An inductive sensor, 8 mm across with a range of 1.5 mm, must report one position of a sliding gripper jaw; this part is its target and travels with the jaw. It hangs in the jaw's underside on a long M3 screw, which turns to shift it along the jaw. Taking the screw's axis as zero, the sensor's face is 6.8 mm below, the floor of the jaw's guide 5 mm below, and the bottom of a 12 mm wide groove along that floor 6 mm below. The jaw has a 4.4 mm wide slot whose roof is 2.5 mm above, and below that an 11 mm wide recess whose roof is 2.2 mm beneath the axis. It must never touch the sensor as it passes. Produce 1,800 a year.

The target has to be steel, close to the sensor, and unable to turn with its screw. C45 bar is milled to a T standing on its head, tapped M3 right through, and blackened against rust.

The stem is 4.3 mm wide in the 4.4 mm slot, so the walls stop it turning and the screw can only move it along. The foot is 8 mm wide, as wide as the sensor's face, and 6 mm long. Its underside lies 5.75 mm below the screw's axis. That clears the bottom of the groove in the guide's floor by 0.25 mm and leaves a gap of 1.05 mm to the sensor, inside its 1.5 mm range. The stem's top stands 2.3 mm above the axis, 0.2 mm short of the slot's roof, and leaves 0.8 mm over the thread.

The model, in build123d:

```python
"""Switch cam. The origin is in its stem, on the axis of its M3 setting screw."""

import math
from build123d import *

M3 = 3
CAM_SCREW_Z = 45
CAM_BOTTOM_Z = 39.25
CAM_STEP_Z = 42.7
CAM_TOP_Z = 47.3
CAM_L = 6
CAM_FOOT_W = 8
CAM_STEM_W = 4.3
BASE = (Align.CENTER, Align.CENTER, Align.MIN)
HANG = (Align.CENTER, Align.CENTER, Align.MAX)


def polar(r, angle, across=0):
    """The point r along a direction and across to the left of it."""
    c, s = math.cos(math.radians(angle)), math.sin(math.radians(angle))
    return r * c - across * s, r * s + across * c


def on_side(r, angle, z, across=0):
    """Z points out of an upright face, X runs across it and Y upward."""
    return Plane((*polar(r, angle, across), z), x_dir=(*polar(1, angle + 90), 0), z_dir=(*polar(1, angle), 0)).location


with BuildPart() as cam:
    with Locations((0, 0, CAM_STEP_Z - CAM_SCREW_Z)):
        Box(CAM_L, CAM_FOOT_W, CAM_STEP_Z - CAM_BOTTOM_Z, align=HANG)
        Box(CAM_L, CAM_STEM_W, CAM_TOP_Z - CAM_STEP_Z, align=BASE)
    with Locations(on_side(CAM_L / 2, 0, 0)):
        Hole(M3 / 2)

result = cam.part
```
